Pivot shaft at each end of a push rod that drives a robot's forearm. The rod's eye sits in the middle of a fork, and the shaft turns with the eye. Datum: centre of the eye, along the shaft.
- Eye: 63 mm bore, faces at ±36.
- Fork: one 32012 bearing in each ear, 60 mm bore, inner rings from 52 to 75 on either side.
- A lip seal for a 75 mm track runs between eye and bearing on both sides. On one side a loose 75 mm sleeve, 16 long, provides the track.
- The shaft must go in from one side, be drawn tight, and come out again for service.
- Rod force up to 59 kN, reversing, through ±60° or so of swing.
- 400 a year.

Half the force goes to each bearing: 29.5 kN. At the eye's face, 27.5 mm from the bearing's middle, that bends the 60 mm section with 0.81 kNm, or 38 MPa. Even if the eye pressed only at its centre, the stress would be about 76 MPa. The bearings set the diameter, and heat-treated 42CrMo4 has ample reserve for reversing load.

A solid 75 mm collar, 16 mm wide, does three jobs: it stops against the eye, is the shoulder for one bearing and is the seal's track. Beyond it the shaft is 62.97 mm in the eye, a sliding fit, and 60.02 mm under the bearings, so it enters from the collar's side.

The ends stop 1 mm short of the inner rings' outer faces. A plate screwed into the M12 thread at the far end therefore presses on the ring and pulls the whole stack against the collar. The shaft is turned, then ground. A grinding wheel can't reach into a sharp corner, and the metal it left there could keep ring or eye off the collar. So the bearing seat and the eye's seat each have a turned undercut beside the collar, 2.5 mm wide and 0.3 mm deep, its corners rounded to 0.2 mm. The one in the eye leaves 62.4 mm to carry the 0.81 kNm. That is 34 MPa, or about 100 MPa if the notch trebles it, which the steel still bears with ease.

CAD program (CadQuery, mm):

```python
"""Drive rod shaft."""

import math
import cadquery as cq

LEAD_IN = 1
SLIDE = 0.03
BEARING_FIT = 0.02
DRILL_POINT = 140
FORK_BEARING = (60, 95, 23)
FORK_SEAL = (75, 95, 10)
FORK_SEAT = 63
PIN_SCREW = 12
PIN_PITCH, PIN_DRILL = 1.75, 10.2
FORK_SPACER = 16
DRIVE_HALF = 36
PIN_TAP = 24
UNDERCUT_W, UNDERCUT_DEPTH, UNDERCUT_R = 2.5, 0.3, 0.2  # beside the collar, where a grinding wheel can't reach


def undercut(d, z):
    """A groove going up from z round a seat of diameter d, with rounded corners."""
    floor = d / 2 - UNDERCUT_DEPTH
    top = z + UNDERCUT_W
    return (
        cq.Workplane("XZ")
        .moveTo(floor + UNDERCUT_R, z)
        .lineTo(d / 2 + 0.5, z)
        .lineTo(d / 2 + 0.5, top)
        .lineTo(floor + UNDERCUT_R, top)
        .tangentArcPoint((floor, top - UNDERCUT_R), relative=False)
        .lineTo(floor, z + UNDERCUT_R)
        .tangentArcPoint((floor + UNDERCUT_R, z), relative=False)
        .close()
        .revolve(360, (0, 0, 0), (0, 1, 0))
    )


def tapped(size, pitch, drill, depth, z):
    """A tapped hole going down from z; it is drilled three pitches deeper."""
    floor = z - depth - 3 * pitch
    tip = floor - drill / 2 / math.tan(math.radians(DRILL_POINT / 2))
    return (
        cq.Workplane("XZ")
        .polyline([
            (0, z + 2), (size / 2, z + 2), (size / 2, z - depth),
            (drill / 2, z - depth), (drill / 2, floor), (0, tip),
        ])
        .close()
        .revolve(360, (0, 0, 0), (0, 1, 0))
    )


# The collar stops the shaft on the link, in which it is a sliding fit
bearing_d = FORK_BEARING[0] + BEARING_FIT
link_d = FORK_SEAT - SLIDE
bearing_r, collar_r, link_r = bearing_d / 2, FORK_SEAL[0] / 2, link_d / 2
end = DRIVE_HALF + FORK_SPACER + FORK_BEARING[2] - 1
collar_z = -DRIVE_HALF - FORK_SPACER
link_end = DRIVE_HALF - 1
link_lead = (link_r - bearing_r) / 2

result = (
    cq.Workplane("XZ")
    .polyline([
        (0, -end),
        (bearing_r - LEAD_IN, -end),
        (bearing_r, -end + LEAD_IN),
        (bearing_r, collar_z),
        (collar_r - LEAD_IN, collar_z),
        (collar_r, collar_z + LEAD_IN),
        (collar_r, -DRIVE_HALF - LEAD_IN),
        (collar_r - LEAD_IN, -DRIVE_HALF),
        (link_r, -DRIVE_HALF),
        (link_r, link_end - link_lead),
        (link_r - link_lead, link_end),
        (bearing_r, link_end),
        (bearing_r, end - LEAD_IN),
        (bearing_r - LEAD_IN, end),
        (0, end),
    ])
    .close()
    .revolve(360, (0, 0, 0), (0, 1, 0))
    .cut(undercut(bearing_d, collar_z - UNDERCUT_W))
    .cut(undercut(link_d, -DRIVE_HALF))
    .cut(tapped(PIN_SCREW, PIN_PITCH, PIN_DRILL, PIN_TAP, end))
)
```
